When a linear carriage is off its rail, nothing holds the balls in its open side tracks. This part keeps one row in place.

Positions are from the carriage's centre plane and mid-length:

- Balls: 4 mm, centres 19.35 mm out; they must roll past without rubbing
- Rail: a slot 1.2 mm wide, reaching 22.5 mm out, is the only room beside the balls
- End caps: outer faces at ±34.5 mm, each with a groove 1 mm wide and 1.1 mm deep running inward, and a bed 3.5 mm deep at 9.5 mm out; a steel plate then covers the face
- Balls are pushed in past the fitted part at mid-length, one at a time
- Load otherwise: the balls' weight and handling knocks
- Greased surroundings; 6,000 a year

A single bent wire fits the narrow slot and can spring aside for the balls.

At 0.8 mm diameter it has 0.2 mm on each side in the 1.2 mm slot. It runs 21.85 mm from the centre plane, 0.1 mm outside the balls and 0.25 mm short of the slot's bottom.

Each end turns inward along the cap's groove and then 2.7 mm down into its bed. The covering plate keeps the hooks there, so no screw or glue is needed. The bends have a 1.2 mm radius at the wire's centre.

To let a ball pass, the middle moves at most 2.4 mm. Over a 68 mm span, with both ends taken as fixed, that is about 950 MPa. Soft wire would stay bent, so I use hard-drawn 301 spring steel, which needs no coating either.

The model, in FreeCAD:

```python
"""Ball retainer. Keeps a row of balls in the block when it is off the rail, and hooks into both caps.
X = 0 is the middle of the wire's straight run, 21.85 mm out from the carriage's centre plane, which lies toward -X; Z = 0 is mid-length"""

import FreeCAD as App
import Part
from FreeCAD import Vector
import math

GUIDE_BALL_D = 4
TRACK_X = 19.35
WIRE_D, WIRE_BEND_R, WIRE_HOOK_X, WIRE_HOOK_L = 0.8, 1.2, 9.5, 2.7
WIRE_X = TRACK_X + GUIDE_BALL_D / 2 + WIRE_D / 2 + 0.1
BLOCK_L = 54
CAP_T = 7.5
WIRE_Z = BLOCK_L / 2 + CAP_T - WIRE_D / 2 - 0.05

hook_x = WIRE_HOOK_X - WIRE_X
half = [(hook_x, WIRE_Z - WIRE_HOOK_L), (hook_x, WIRE_Z), (0, WIRE_Z)]
points = [Vector(x, 0, z) for x, z in half + [(x, -z) for x, z in reversed(half)]]

edges = []
start = points[0]
for before, corner, after in zip(points, points[1:], points[2:]):
    u = (before - corner).normalize()
    v = (after - corner).normalize()
    bend_start = corner + u * WIRE_BEND_R
    bend_mid = corner + (u + v) * (WIRE_BEND_R * (1 - math.sqrt(0.5)))
    bend_end = corner + v * WIRE_BEND_R
    edges.append(Part.LineSegment(start, bend_start).toShape())
    edges.append(Part.Arc(bend_start, bend_mid, bend_end).toShape())
    start = bend_end
edges.append(Part.LineSegment(start, points[-1]).toShape())
path = Part.Wire(edges)

profile = Part.Wire([Part.makeCircle(WIRE_D / 2, points[0], Vector(0, 0, 1))])
wire = path.makePipeShell([profile], True, False)

result = wire
Part.show(result)
```
